Where a robot's welding cables rise past its turning column, something has to hold the 37 mm thick bundle clear of the column's edge. The column offers a flat deck with two M6 threads 36 mm apart on a line that points outward; measured along that line from the inner thread, the deck ends at 63 mm and the bundle crosses at right angles at 134 mm, tied down with a 9 mm wide cable tie. The bundle's weight and swing pull with up to 100 N in any direction, a raised pad begins 15 mm to one side of the line, and the place is open to spatter; 500 a year.

A plain bar does this job: S355 plate, 6 mm thick, laser-cut to 160 x 25 mm and powder-coated. Half the width is 12.5 mm, which leaves 2.5 to the raised pad.

An upward pull is the worst case, because the deck then gives no support and the lever runs from the outer screw: 134 − 36 = 98 mm. At that screw's 6.6 mm hole the section modulus is 18.4 × 6² / 6 = 110 mm³, so 100 N give 89 MPa, a quarter of the yield strength.

The tie passes through two slots, 11 x 5 mm, at 127 and 141 mm. They lie across the bar, so the 9 mm tie runs flat round the bundle, and the 9 mm of steel between them carries it.

The part in build123d (millimetres):

```python
"""Conduit stay."""

from math import acos, radians, sin, tan
from typing import NamedTuple
from build123d import *

CUT = Mode.SUBTRACT
PITCH = {3: 0.5, 4: 0.7, 5: 0.8, 6: 1, 8: 1.25, 10: 1.5, 12: 1.75, 16: 2, 24: 1.5, 36: 2}
LEAD = 0.5  # lead-in chamfer


class Holes(NamedTuple):
    """Like holes in one face.
    kind: clear (through), blind, tap (blind), tap through, ream (through), dowel (reamed, blind), sink (flat floor),
    bored (flat floor, sized) or fit (bored, with a lead-in)."""
    face: Location
    d: float
    depth: float
    kind: str = "clear"
    points: tuple = ((0, 0),)

    def places(self, lift=0.0):
        return [self.face * Pos(x, y, lift) for x, y in self.points]

    def floors(self):
        return self.places(-self.depth)

    def under(self, d, depth, kind="clear"):
        """Smaller holes that go on from the floors of these."""
        return Holes(self.face * Pos(0, 0, -self.depth), d, depth, kind, self.points)

    def threads(self):
        return [{"male": False, "d": self.d, "pitch": PITCH[self.d], "from": a.position, "to": b.position}
                for a, b in zip(self.places(), self.floors())]


STAY_LENGTH, STAY_WIDTH, STAY_SHEET, STAY_SCREWS, STAY_TIE = 160, 25, 6, [(0, 0), (36, 0)], 134


def outline(corners):
    """A polygon; a third number rounds that corner."""
    bends = []
    for before, (x, y, *radius), after in zip([corners[-1], *corners], corners, [*corners[1:], corners[0]]):
        corner = Vector(x, y)
        if radius:
            back, on = ((Vector(c[:2]) - corner).normalized() for c in (before, after))
            r, half = radius[0], acos(back.dot(on)) / 2
            bends.append([corner + back * (r / tan(half)), corner + (back + on).normalized() * (r / sin(half) - r),
                          corner + on * (r / tan(half))])
        else:
            bends.append([corner])
    with BuildSketch() as sketch:
        with BuildLine():
            for bend, following in zip(bends, [*bends[1:], bends[0]]):
                if len(bend) > 1:
                    ThreePointArc(*bend)
                Line(bend[-1], following[0])
        make_face()
    return sketch.sketch


def turn(profile, place=Location(), mode=Mode.ADD):
    """Revolves a profile (r, z) about the z axis of a place."""
    revolve(place * (Plane.XZ * outline(profile)), Axis(place.position, place.z_axis.direction), mode=mode)


def drill(*rows):
    """Cuts rows of holes; a blind thread has its tap drill three pitches deeper."""
    for row in rows:
        r, z = row.d / 2, -row.depth
        profile = [(0, 0), (r + LEAD, 0), (r, -LEAD)] if row.kind == "fit" else [(0, 0), (r, 0)]
        if row.kind == "tap":
            core, floor = r - PITCH[row.d] / 2, z - 3 * PITCH[row.d]
            profile += [(r, z), (core, z), (core, floor), (0, floor - core * tan(radians(31)))]
        elif row.kind == "dowel":
            profile += [(r, z), (r - 0.1, z), (r - 0.1, z - 0.6), (0, z - 0.6 - (r - 0.1) * tan(radians(20)))]
        else:
            profile += [(r, z), (0, z - r * tan(radians(31)) * (row.kind == "blind"))]
        with BuildPart() as tool:
            turn(profile)
        add([place * tool.part for place in row.places()], mode=CUT)


with BuildPart() as stay:
    with BuildSketch():
        with Locations((STAY_LENGTH / 2 - 10, 0)):
            RectangleRounded(STAY_LENGTH, STAY_WIDTH, 4)
        # two slots for the tie
        with Locations(*[(STAY_TIE + shift, 0) for shift in (-7, 7)]):
            SlotOverall(11, 5, rotation=90, mode=CUT)
    extrude(amount=STAY_SHEET)
    drill(Holes(Pos(0, 0, STAY_SHEET), 6.6, STAY_SHEET, "clear", STAY_SCREWS))

result = stay.part
```
